- Covers the top of a robot car's controller against fingers and dropped screws, while lamps and an infrared receiver work through it.
- Position everything from the controller's centre; y points to the rear, mm.
- Controller: 71 × 47, with M3 screws at (±32, ±20). Spacers 6 high and 7 across hold this part above it.
- Push buttons at (−20, 19.3) and (−7, 19.3), 3.5 across, their tops 7 above the board. A child's finger must press either one.
- Buzzer at (−19.5, 8), to be heard clearly.
- A battery box stands behind, from y 25.5.
- Finger load: 10 N in the middle.
- Yearly need: 3,000.

Light and infrared must pass, so the cover is clear acrylic. Laser cutting from 1.5 mm sheet needs no tool and no later forming.

The button tops stand only 1 mm above the panel's underside, so they would sit below its top face in a close hole. One notch in the rear edge, 28 wide and 11 deep, gives a finger room at both. Its 4 mm corner radii avoid sharp starts for cracks. A 4 mm hole lets out the buzzer's sound and leaves 2.5 mm to the notch.

The notch leaves 36 mm of width near the middle. With 10 N over the 64 mm between screws, the stress is 160 N mm/(36 × 1.5²/6) = 12 MPa, well within what acrylic bears. The rest of the outline follows the board, with 3.5 corners and 3.2 holes for the screws.

The model, in CadQuery:

```python
"""Upper panel."""

import cadquery as cq

M3_HOLE = 3.2
BOARD_W, BOARD_CORNER = 71, 3.5
BOARD_L = 47
STACK_HOLES = [(sx * (BOARD_W / 2 - BOARD_CORNER), sy * (BOARD_L / 2 - BOARD_CORNER)) for sy in (-1, 1) for sx in (-1, 1)]
PANEL_T = 1.5
BUTTON_AT = {"reset": (-20, 19.3), "user": (-7, 19.3)}
BUTTON_NOTCH_W, BUTTON_NOTCH_DEPTH = 28, 11
BUZZER_AT, SOUND_HOLE = (-19.5, 8), 4


buttons_x = sum(x for x, _ in BUTTON_AT.values()) / len(BUTTON_AT)
# a finger presses either button here
button_notch = (
    cq.Workplane("XY")
    .box(BUTTON_NOTCH_W, 2 * BUTTON_NOTCH_DEPTH, PANEL_T, centered=(True, True, False))
    .edges("|Z")
    .fillet(4)
    .translate((buttons_x, BOARD_L / 2, 0))
)

panel = (
    cq.Workplane("XY")
    .box(BOARD_W, BOARD_L, PANEL_T, centered=(True, True, False))
    .edges("|Z")
    .fillet(BOARD_CORNER)
    .faces(">Z")
    .workplane(origin=(0, 0, PANEL_T))
    .pushPoints(STACK_HOLES)
    .hole(M3_HOLE)
    .faces(">Z")
    .workplane(origin=(0, 0, PANEL_T))
    .pushPoints([BUZZER_AT])
    .hole(SOUND_HOLE)
    .cut(button_notch)
)

result = panel
```
